This arm carries the front support wheel of a 1.7 kg robot and folds sideways through 90 degrees by hand. Datum is the vertical pivot axis at the top of a plastic lug of 13 mm radius. The lug's bore tapers from 9.45 to 9.05 mm over 11.5 mm. The wheel, 54 mm across and 20 mm wide, sits on the arm's centre line with its axle 149 mm out and 6.5 mm below datum, on a clamped sleeve 8 mm across and 12 mm long with an M5 screw.

A steel keeper lies 11.7 mm below datum, with holes for M5 on the axis and M3 37 mm out. On it slides a latch bolt, 4 x 2.8 mm, with a 3 mm spring that ends 33 mm out. A stop block has faces 8 mm beside and 8 mm behind the axis. The wheel may see 17 N upward and 14 N sideways. The arm is also ballast: at least 110 g, centred 50 mm out or more. Outdoors; 10,000 a year.

The ballast settles the material. Zinc brings about 130 g into a slim arm, and die casting forms spigot, latch channel and pockets in one shot.

The beam is 16 mm wide and 19 mm high at the root, with a 2 mm web and 2 mm flanges between ribs. The weakest section is the hollow spigot. Without the keeper's help it takes 17 N × 149 mm = 2,530 N mm and sees about 36 MPa. Zinc stands that easily, so weight and even walls set the sizes.

Near the wheel the beam steps to one side and ends in a single leg 4 mm thick, so the wheel goes on from the open side.

The spigot is cast on, 9.2 mm tapering with the lug's bore, and tapped M5 for the keeper. One flank meets the stop block both open and folded. The channel below guides the bolt with 0.15 mm a side at the keeper, which its draft narrows to 0.08 mm at the bolt's top, and seats its spring. Both threaded holes are cored, then drilled and tapped; the arm is tumbled and painted, with spigot, channel and threads masked, since a coat of paint could jam the bolt and would rub off in the lug.

The model, in build123d:

```python
"""Arm. Die-cast in zinc: its weight holds the nose down on a climb of 13 degrees.

The pivot axis is x = y = 0, and the arm points toward -y. z = 0 is the road, 33.5 mm below the datum at the top of the lug.
"""

import math
from build123d import *

LEFT, RIGHT = SIDES = (-1, 1)
DRAFT = 1
LEAN = math.tan(math.radians(DRAFT))
CUT = Mode.SUBTRACT
UNDER = 22
ARM_W = 16
ARM_TOP = 41
ARM_L = 149
HEEL = 12
LUG_R = 13
LUG_TOP = 33.5
SUPPORT_R = 27
LEG_OUT, LEG_IN, LEG_R = -14.5, -10.5, 9
BEAM_END = (LEG_IN, -119), (ARM_W / 2, -118)
AXLE_HOLE = 5.3
ROOT_Z = LUG_TOP + 0.5
SPIGOT_D = 9.2
KEEPER_Z = UNDER - 0.2
KEEPER_W = 12
KEEPER_Y = -37
ARM_THREADS = [(0, 5, 4.2, 11.8, 13.2), (KEEPER_Y, 3, 2.5, 7.4, 8.3)]  # y, size, drill, tapped and drilled depth
BOLT_W = 4
BOLT_TAIL = -24.5
SPRING_D = 3
SPRING_FITTED = 8.5
CHANNEL_TOP, CHANNEL_END = KEEPER_Z + SPRING_D + 0.1, BOLT_TAIL - SPRING_FITTED


def rect(x0, x1, y0, y1, r=0):
    with BuildSketch() as outline:
        with Locations(((x0 + x1) / 2, (y0 + y1) / 2)):
            RectangleRounded(abs(x1 - x0), abs(y1 - y0), r) if r else Rectangle(abs(x1 - x0), abs(y1 - y0))
    return outline.sketch


def oblong(length, width, r=0, at=(0, 0)):
    return rect(at[0] - length / 2, at[0] + length / 2, at[1] - width / 2, at[1] + width / 2, r)


def polygon(*corners):
    turn = sum(a[0] * b[1] - a[1] * b[0] for a, b in zip(corners, corners[1:] + corners[:1]))
    with BuildSketch() as outline:
        Polygon(*(corners if turn > 0 else corners[::-1]), align=None)
    return outline.sketch


def draw(outline, z0, z1, draft=DRAFT, mode=Mode.ADD, on=Plane.XY):
    """Extrudes an outline from z0 to z1 of a plane; it narrows by the draft on its way."""
    prism = extrude(outline, abs(z1 - z0), dir=(0, 0, z1 - z0), mode=Mode.PRIVATE).solid()
    if draft:
        prism = prism.draft(prism.faces() - prism.faces().filter_by(Plane.XY), Plane.XY, draft * math.copysign(1, z1 - z0))
    return add(prism.moved(on.offset(z0).location), mode=mode)


def post(d, z0, z1, draft=DRAFT, mode=Mode.ADD, on=Plane.XY, at=(0, 0)):
    """A round boss or hole, d across at z0."""
    with BuildSketch() as outline:
        with Locations(at):
            Circle(d / 2)
    return draw(outline.sketch, z0, z1, draft, mode, on)


def turn(*profile, mode=Mode.ADD):
    """Revolves a profile of (radius, z) about z."""
    return add(revolve(polygon(*profile).moved(Plane.XZ.location), Axis.Z, mode=Mode.PRIVATE), mode=mode)


def drill_point(d):
    return d / 2 / math.tan(math.radians(59))


def arm_side():
    with BuildSketch() as outline:
        nose = -LUG_R - 0.5
        Polygon((HEEL, ROOT_Z), (HEEL, ARM_TOP), (-40, ARM_TOP), (-ARM_L, SUPPORT_R + LEG_R), (-ARM_L, SUPPORT_R - LEG_R), (-40, UNDER), (nose, UNDER), (nose, ROOT_Z), align=None)
        with Locations((-ARM_L, SUPPORT_R)):
            Circle(LEG_R)
        fillet(outline.vertices().filter_by(lambda p: p.X > nose - 0.1), 0.8)
    return outline.sketch


def arm_pocket(face, floor, *corners):
    with BuildSketch() as outline:
        add(polygon(*corners))
        fillet(outline.vertices(), 1)
    draw(outline.sketch, face, floor, 2, CUT, Plane.YZ)


def spigot():
    r, end = SPIGOT_D / 2, SPIGOT_D / 2 - (LUG_TOP - KEEPER_Z) * LEAN
    turn((0, KEEPER_Z), (end - 0.3, KEEPER_Z), (end, KEEPER_Z + 0.3), (r, LUG_TOP - 0.3), (r + 0.3, LUG_TOP), (0, LUG_TOP))


def latch_channel(mouth=-LUG_R, mode=CUT):
    """Open toward the keeper; it guides the bolt, and its end seats the spring."""
    half = BOLT_W / 2 + 0.15
    draw(rect(-half, half, mouth, CHANNEL_END - 0.05), KEEPER_Z, CHANNEL_TOP, 1.5, mode)


half, web, flange, nose = ARM_W / 2, 1, 2, -LUG_R - 0.5
top = lambda y: ARM_TOP - flange + min(y + 40, 0) * (ARM_TOP - SUPPORT_R - LEG_R) / (ARM_L - 40)
low = lambda y: UNDER + flange + min(y + 40, 0) * (UNDER - SUPPORT_R + LEG_R) / (ARM_L - 40)
frame = lambda y0, y1, z0, z1: [(y0, z0), (y0, z1), (y1, z1), (y1, z0)]
with BuildPart() as arm:
    for x in (half, LEG_OUT):
        draw(arm_side(), 0, x, on=Plane.YZ)
    draw(polygon((half, HEEL + 1), (-half, HEEL + 1), (-half, -88), (LEG_OUT, -114), (LEG_OUT, -ARM_L - 10), (LEG_IN, -ARM_L - 10), *BEAM_END), 0, ARM_TOP + 1, 0, Mode.INTERSECT)
    post(AXLE_HOLE, LEG_OUT, LEG_IN, 0, CUT, Plane.YZ, (-ARM_L, SUPPORT_R))

    # ribbed pockets on both sides
    bays = [-41, -60, -79, -98, -117]
    for side in SIDES:
        face = LEG_OUT if side == LEFT else half
        for a, b in zip(bays, bays[1:]):
            arm_pocket(face, side * web, (a - 1, low(a)), (a - 1, top(a)), (b + 1, top(b)), (b + 1, low(b)))
        boss, shelf = KEEPER_Y + 3.5, CHANNEL_TOP + 2
        arm_pocket(side * half, side * web, (nose - 2, shelf), (nose - 2, top(0)), (-40, top(0)), (-40, ROOT_Z - 1), (boss, ROOT_Z - 1), (boss, shelf))
        for y0, y1, z0, z1, floor in ((nose, -2.2, ROOT_Z + 2, ARM_TOP - 2, web), (2.2, HEEL - 2, ROOT_Z + 2, ARM_TOP - 2, web), (-40, boss - 2, low(0), ROOT_Z - 3, 3.5)):
            arm_pocket(side * half, side * floor, *frame(y0, y1, z0, z1))

    # seat and spigot in the lug, pad of the keeper, channel of the latch
    draw(oblong(ARM_W - 2, 2 * HEEL - 4, 3), ROOT_Z + 0.5, LUG_TOP, 2)
    spigot()
    draw(rect(-KEEPER_W / 2, KEEPER_W / 2, KEEPER_Y - 4.5, nose - 0.9, 1), UNDER + 0.5, KEEPER_Z, 2)
    latch_channel()
    for y, d, drill, tapped, drilled in ARM_THREADS:
        with Locations((0, y, KEEPER_Z)):
            turn((0, 0), (d / 2, 0), (d / 2, tapped), (drill / 2, tapped), (drill / 2, drilled), (0, drilled + drill_point(drill)), mode=CUT)

result = arm.part
```
